In our 12 kV breaker truck this part is the earthed barrier between the operator's mechanism in front and the live poles behind. It also carries the three poles.

x runs from the centre, y rearward from the front cover, z up with the rails at 4. The part fits between side plates 580 mm apart, flush with their rear edges: y 172 from z 490 to 272, sloping to y 213 at z 118, level to y 388, down to z 48.

Poles stand at x 0 and ±210, y 315. Each has M10 bolts at ±42, y 243 and ±56, y 369, and one at z 436. A 36 mm pull rod and cooling air from the rear enter each from below. Closed, a pole lifts with 3.1 kN, and its rocker pulls down with 6.5 kN at y 222.

Also provide for an M12 earth bolt (x 72, z 67) and a control board (M4, 98 × 118 mm, centred x −222, z 350). 1,500 a year.

The barrier must also carry the poles, so I make wall, pole deck and rear skirt from one 4 mm mild-steel sheet. It is laser-cut, folded three times (about 15°, 75° and 90°), welded into the frame and powder-coated with it. No seam then runs across the barrier.

Above the deck the only openings are three 11 mm bolt holes and four M4 threads, all closed by their fasteners.

The rocker's 6.5 kN comes in 9 mm behind the fold at y 213, where the rising wall stiffens the deck.

Under each pole a 100 mm hole leaves a ring 32 mm wide round the pull rod for air. The air enters through nine 112 × 8 mm slots in the skirt, three to a pole, at z 65, 79 and 93. A single 112 × 20 mm slot would be too narrow for a hand, but not for fingers: ISO 13857 asks for 120 mm behind such a slot, and the rocker that drives the pull rod ends at y 331, only 57 mm in. For the 8 mm slots 20 mm is enough, and they give more air: about 2650 mm² a pole against 2150. Twelve 11 mm holes in the deck take the poles' lower bolts.

A 13.5 mm hole in the skirt takes the earth bolt, and the paint is left off there.

CAD program (CadQuery, mm):

```python
"""Back wall. Back wall, pole deck and rear skirt in one."""

import math
import cadquery as cq


def polar(centre, radius, angle):
    return (centre[0] + radius * math.cos(math.radians(angle)), centre[1] + radius * math.sin(math.radians(angle)))


def heading(start, end):
    return math.degrees(math.atan2(end[1] - start[1], end[0] - start[0])) % 360


SIDES = (-1, 1)
WALL = 4
CASE_HALF, CASE_BOTTOM, CASE_TOP = 294, 48, 493
INSIDE = CASE_HALF - WALL
CASE_BACK = 172
BASE_BACK = 388
KNEE_Z, DECK_Y, DECK = 272, 213, 118  # the back wall slopes from the knee down to the pole deck
ROOF_T = 3
EAVES = CASE_TOP - ROOF_T
VENT, VENT_ZS = (112, 8), (65, 79, 93)  # a slot 8 wide needs 20 of depth to the nearest moving part, ISO 13857; the rocker is 57 in
BOND_SCREW = (72, 67)
BOND_HOLE = 13.5
POLE_XS = (-210, 0, 210)
POLE_Y = 315
LUG_Z = 436
POLE_BOLTS = [(s * x, y) for x, y in ((42, -72), (56, 54)) for s in SIDES]
BOARD_AT = (-222, 350)
BOARD_HOLES = [(i * 49, k * 59) for i in SIDES for k in SIDES]


def outline(*corners):
    """A polygon; a third number rounds that corner."""
    points = [c[:2] for c in corners]
    sketch = cq.Sketch().polygon(points + points[:1])
    for c in corners:
        if len(c) == 3:
            sketch.reset().vertices(cq.selectors.NearestToPointSelector((c[0], c[1], 0))).fillet(c[2])
    return sketch.reset()


def folded(t, *path, radius=None):
    """The section of bent sheet that lies left of the path; the inside radius is one thickness unless given."""
    radius = radius or t
    ways = [heading(a, b) for a, b in zip(path, path[1:])]
    near, far = [path[0]], [polar(path[0], t, ways[0] + 90)]
    for corner, before, after in zip(path[1:], ways, ways[1:]):
        bend = (after - before + 180) % 360 - 180
        near.append((*corner, radius + t * (bend > 0)))
        far.append((*polar(corner, t / math.cos(math.radians(bend / 2)), before + bend / 2 + 90), radius + t * (bend < 0)))
    return outline(*near, path[-1], polar(path[-1], t, ways[-1] + 90), *far[::-1])


def level(z):
    return cq.Workplane("XY", origin=(0, 0, z))


def side_on(x):
    """Workplane (y, z); it extrudes toward +x."""
    return cq.Workplane("YZ", origin=(x, 0, 0))


def face_on(y):
    """Workplane (x, z); it extrudes toward the front."""
    return cq.Workplane("XZ", origin=(0, y, 0))


BACK_LINE = [(CASE_BACK, EAVES), (CASE_BACK, KNEE_Z), (DECK_Y, DECK), (BASE_BACK, DECK), (BASE_BACK, CASE_BOTTOM)]

wall = side_on(-INSIDE).placeSketch(folded(WALL, *BACK_LINE[::-1])).extrude(2 * INSIDE)

wall = (
    wall.copyWorkplane(level(DECK))
    .pushPoints([(x, POLE_Y) for x in POLE_XS])
    .circle(100 / 2)
    .cutBlind(-WALL)  # pull rods and cooling air
    .copyWorkplane(level(DECK))
    .pushPoints([(x + u, POLE_Y + v) for x in POLE_XS for u, v in POLE_BOLTS])
    .circle(11 / 2)
    .cutBlind(-WALL)
)

wall = (
    wall.copyWorkplane(face_on(CASE_BACK))
    .pushPoints([(x, LUG_Z) for x in POLE_XS])
    .circle(11 / 2)
    .cutBlind(WALL)
    .copyWorkplane(face_on(CASE_BACK))
    .pushPoints([(BOARD_AT[0] + u, BOARD_AT[1] + v) for u, v in BOARD_HOLES])
    .circle(4 / 2)
    .cutBlind(WALL)  # M4
)

wall = (
    wall.copyWorkplane(face_on(BASE_BACK))
    .pushPoints([(x, z) for x in POLE_XS for z in VENT_ZS])
    .slot2D(*VENT)
    .cutBlind(WALL)
    .copyWorkplane(face_on(BASE_BACK))
    .pushPoints([BOND_SCREW])
    .circle(BOND_HOLE / 2)
    .cutBlind(WALL)
)

result = wall
```
